- Ties the left and right legs of a spraying drone's landing gear together, and carries one end of two rails that hold the pump.
- Datum: the bar's middle; x along it, y toward the near end of the craft, z up.
- Legs: round aluminium tubes, 16 mm outside. Their axes pass through (±174.3, 0, 0). Going up, each runs 0.116 inward in x, 0.623 toward -y and 0.774 in z.
- Rails: two 16 mm tubes along y, which meet the bar's -y side at x = ±45.
- Load: a hard landing spreads the legs with about 40 N along the bar. The pump adds some 8 N down.
- Everything gets wet with pesticide and fertiliser.
- 400 a year.

Forty newtons is next to nothing for a tube, so joining decides the design. I use 16 x 1 mm tube in 6061, which welds well to the aluminium legs. Its section is 47 mm², so the pull makes less than 1 MPa; the wall is there for the weld.

Each end is coped to the leg's 16 mm cylinder along its true direction. The legs lean both inward and lengthwise, so a square cope would leave a gap on one side. Two tubes of equal diameter would give the cope knife-edged tips that burn away in welding. I therefore stop the tube 3 mm short of the leg's axis, which leaves tips about 0.6 mm thick and an overall length of 342.7 mm.

The rails are coped to fit this bar, so they need no holes in it. The bar itself does need one: its welds close the tube at both ends, and without a vent the hot air inside would blow out through the last of the weld. A 3 mm hole in the underside at x = 0 lets it out, and is plugged with sealant after painting. It is sawn, coped, drilled, TIG welded, and painted with the finished gear.

The part in build123d (millimetres):

```python
"""Cross bar."""

import math
from build123d import *

X, Z = Vector(1, 0, 0), Vector(0, 0, 1)
ON_BASE = (Align.CENTER, Align.CENTER, Align.MIN)


def sin(degrees):
    return math.sin(math.radians(degrees))


def cos(degrees):
    return math.cos(math.radians(degrees))


def tan(degrees):
    return math.tan(math.radians(degrees))


GEAR_D = 16
BAR_WALL = 1
LEG_X = 157
LEG_Y = 60
KNEE_Z = 334
LEG_LEAN = 8.5
LEG_SPREAD = 38.5
CROSS_BAR_Z = 218
COPE_SHORT = 3  # a coped end stops this far from the axis of the tube that it meets
VENT_D = 3  # lets hot air out while the ends are welded shut; plugged after painting


def rod(d, start, way, length, mode=Mode.ADD):
    """A cylinder on the part that is being built."""
    with Locations(Plane(start, z_dir=way)):
        Cylinder(d / 2, length, align=ON_BASE, mode=mode)


def holes(d, starts, way, depth):
    for start in starts:
        rod(d, start, way, depth, Mode.SUBTRACT)


def leg_point(z, end=1):
    """The axis of the +x side's rear (1) or front (-1) leg at a height z above the ground, below the leg's bend at KNEE_Z; x and y are from the craft's middle, not the bar's."""
    run = (KNEE_Z - z) / cos(LEG_LEAN)
    return Vector(LEG_X + run * sin(LEG_LEAN), end * (LEG_Y + run * tan(LEG_SPREAD)), z)


def leg_way(side, end):
    way = (leg_point(KNEE_Z, end) - leg_point(0, end)).normalized()
    return Vector(side * way.X, way.Y, way.Z)


CROSS_BAR = (X, leg_point(CROSS_BAR_Z).X, (leg_way(1, 1), leg_way(-1, 1)))


def coped_tube(axis, half, meets):
    rod(GEAR_D, axis * (COPE_SHORT - half), axis, 2 * (half - COPE_SHORT))
    holes(GEAR_D - 2 * BAR_WALL, [axis * -half], axis, 2 * half)
    for end, way in zip((1, -1), meets):
        holes(GEAR_D, [axis * (end * half) - way * 40], way, 80)


with BuildPart() as bar:
    coped_tube(*CROSS_BAR)
    holes(VENT_D, [(0, 0, 0)], -Z, GEAR_D)  # through the underside only

result = bar.part
```
